- Top of a high-vacuum pump: joins the pump body to the chamber and carries the upper bearing's support. 600 a year.
- Datum: joint face with the aluminium body, z 0, on the axis; angles anticlockwise from the outlet.
- Body below: 140 mm outside, recess 118 x 8.5 deep, M5 tapped at r 65 (-35° and every 60°), 6 mm dowels at r 65 (70, 245°).
- Inside: a stack of 109.9 mm rings up to z 60.5.
- Bearing support: rim 109.07 mm, z 62.5 to 69, pushed upward with 430 N; it enters from below.
- Inlet screen: 102 mm, standing on z 69.
- Chamber: ISO-K 100 flange, face at z 77.5.
- A G 1/8 port for venting with nitrogen.
- Flange at 100 °C, joint near 25 °C; 1 bar outside; up to 1,000 Nm of twist if the rotor breaks.

The flange is hot and the joint cold, so the wall should conduct badly. 304 does, and it also suits vacuum and clamp claws. The neck is 5 mm thick up to z 47.5 and about 3.3 mm above z 50.5; with 75 K across it about 37 W gets through.

It is turned from bar, drilled on five axes, passivated and cleaned. A 117.96 mm skirt, 8 mm long, centres it in the body and carries the O-ring in a groove that leaves it 1.55 mm of room, which squeezes a 2 mm cord by 22%. The faces outside it close metal to metal.

The support's rim is shrunk into a 109 mm seat, 0.07 mm tight, under a shoulder that takes the 430 N. Above the 17 mm collar, 48.5 mm stays free below the flange, enough to bring in M5 x 25 screws from the side. The 6.2 mm dowel holes take up twist before the screws do, as those have 5.5 mm holes.

CAD program (build123d, mm):

```python
"""Upper housing."""

from itertools import accumulate
from math import cos, radians, sin, tan
from build123d import *

M3, M4, M5, G18 = (3, 0.5), (4, 0.7), (5, 0.8), (9.73, 0.907)
CLEAR = {M3: 3.4, M4: 4.5, M5: 5.5}
PILOT = 0.02
DOWEL_CLEAR = (6.2, 9)
EDGE = 0.5
GLAND = {1.5: (2, 1.15), 2: (2.7, 1.55)}  # O-ring cord: width and depth of its groove
FOOT_H = 14
BASE_H = 54
COVER_H = 5
BODY_R, MIDDLE_H = 70, 99.5
UPPER_H, COLLAR_H = 77.5, 17
NECK_R, NECK_H, THROAT_R = 60, 47.5, 58.3
FLANGE_R, FLANGE_H, INLET_R = 65, 12, 51  # ISO-K 100
CLAW_R, CLAW_DEEP, CLAW_RELIEF = (57.5, 62.5), 2, 1.5  # claw groove of ISO-K 100
CIRCLIP_R, CIRCLIP_Z = 1.5, 7  # ISO-K groove for the retaining ring of a collar flange
BORE_R = 55
SPIGOT_H = 4
SKIRT_R, SKIRT_H, SEAL_Z = 59, 8, 3  # spigot of the upper housing
BASE_Z = FOOT_H + COVER_H
MIDDLE_Z = BASE_Z + BASE_H
UPPER_Z = MIDDLE_Z + MIDDLE_H
DECK_Z = MIDDLE_Z + SPIGOT_H
SOCKET_A = -65
VENT_R, VENT_Z, VENT_SEAT = 65, 8.5, 15  # G 1/8
DISCS = {  # pitch, blade root, blade height, angle, thickness, count
    "inlet": (15, 25, 8, 35, 0.9, 16),
    "middle": (11, 28, 5, 30, 0.9, 24),
    "outlet": (8, 38, 3, 20, 0.8, 32)}
ROWS = ["outlet"] * 2 + ["middle"] * 3 + ["inlet"] * 2
DRAG_H = 77
ROW_Z = list(accumulate([DISCS[row][0] for row in ROWS], initial=DECK_Z + DRAG_H))
STACK_SPRING = (51.5, 54.5, 2)
SPIDER_R = 54.5
SPIDER_H = 9.5
SPIDER_Z = ROW_Z[-1] - 1
SPOKES_Z = ROW_Z[-1] + STACK_SPRING[2]
SCREEN_Z = SPIDER_Z + SPIDER_H
UP, DOWN = (Align.CENTER, Align.CENTER, Align.MIN), (Align.CENTER, Align.CENTER, Align.MAX)
CUT, FLIP = Mode.SUBTRACT, Rot(0, 180, 0)


def port(angle, r, z):
    """A place on the side of the pump, its z pointing outward and its y up."""
    return Rot(0, 0, angle) * Pos(0, -r, z) * Rot(90, 0, 0)


def around(r, angles):
    return [Pos(r * sin(radians(a)), -r * cos(radians(a))) for a in angles]


DOWELS = around(65, (70, 245))
COLLAR_SCREWS = around(65, [SOCKET_A + 30 + 60 * i for i in range(6)])
VENT = port(SOCKET_A, VENT_R, VENT_Z)


def turned(*points):
    """Revolves a section of (r, z) points about z; a third number chamfers that corner."""
    with BuildSketch(Plane.XZ) as section:
        Polygon(*[p[:2] for p in points], align=None)
        for r, z, size in [p for p in points if len(p) == 3]:
            chamfer(section.vertices().sort_by_distance((r, z))[0], size)
    revolve(section.sketch, Axis.Z)


def bored(d, depth):
    Cylinder(d / 2, depth, align=DOWN, mode=CUT)


def drilled(d, depth):
    """A blind hole with the point of a 118 degree drill."""
    bored(d, depth)
    add(Solid.make_cone(d / 2, 0, d / 2 / tan(radians(59)), Plane((0, 0, -depth), z_dir=(0, 0, -1))), mode=CUT)


back, shoulder, seat = UPPER_H - FLANGE_H, SCREEN_Z - UPPER_Z, SPOKES_Z - UPPER_Z
wide, deep = GLAND[2]
skirt, root = SKIRT_R - PILOT, SKIRT_R - deep
with BuildPart() as housing:
    turned((BORE_R, -SKIRT_H, 1), (skirt, -SKIRT_H, EDGE), (skirt, -SEAL_Z - wide), (root, -SEAL_Z - wide),
           (root, -SEAL_Z), (skirt, -SEAL_Z), (skirt, 0),
           (BODY_R, 0, 0.3), (BODY_R, COLLAR_H, 0.3), (NECK_R, COLLAR_H), (NECK_R, NECK_H), (THROAT_R, NECK_H + 3),
           (THROAT_R, back - CLAW_RELIEF), (CLAW_R[0], back - CLAW_RELIEF), (CLAW_R[0], back), (FLANGE_R, back, EDGE),
           (FLANGE_R, UPPER_H, EDGE), (INLET_R, UPPER_H, 0.3), (INLET_R, shoulder), (SPIDER_R, shoulder), (SPIDER_R, seat), (BORE_R, seat - 1))
    with Locations((0, 0, UPPER_H - CIRCLIP_Z)):
        Torus(FLANGE_R, CIRCLIP_R, mode=CUT)
    with BuildSketch(Plane.XY.offset(back)):  # claw groove of ISO-K 100
        Circle(CLAW_R[1])
        Circle(CLAW_R[0], mode=CUT)
    extrude(amount=CLAW_DEEP, mode=CUT)
    with Locations([Pos(0, 0, COLLAR_H) * at for at in COLLAR_SCREWS]):
        bored(CLEAR[M5], COLLAR_H)
    with Locations([at * FLIP for at in DOWELS]):
        drilled(*DOWEL_CLEAR)
    with Locations(VENT):  # G 1/8
        Cylinder(VENT_SEAT / 2, 6, align=UP, mode=CUT)
        bored(G18[0], 12)

result = housing.part
```
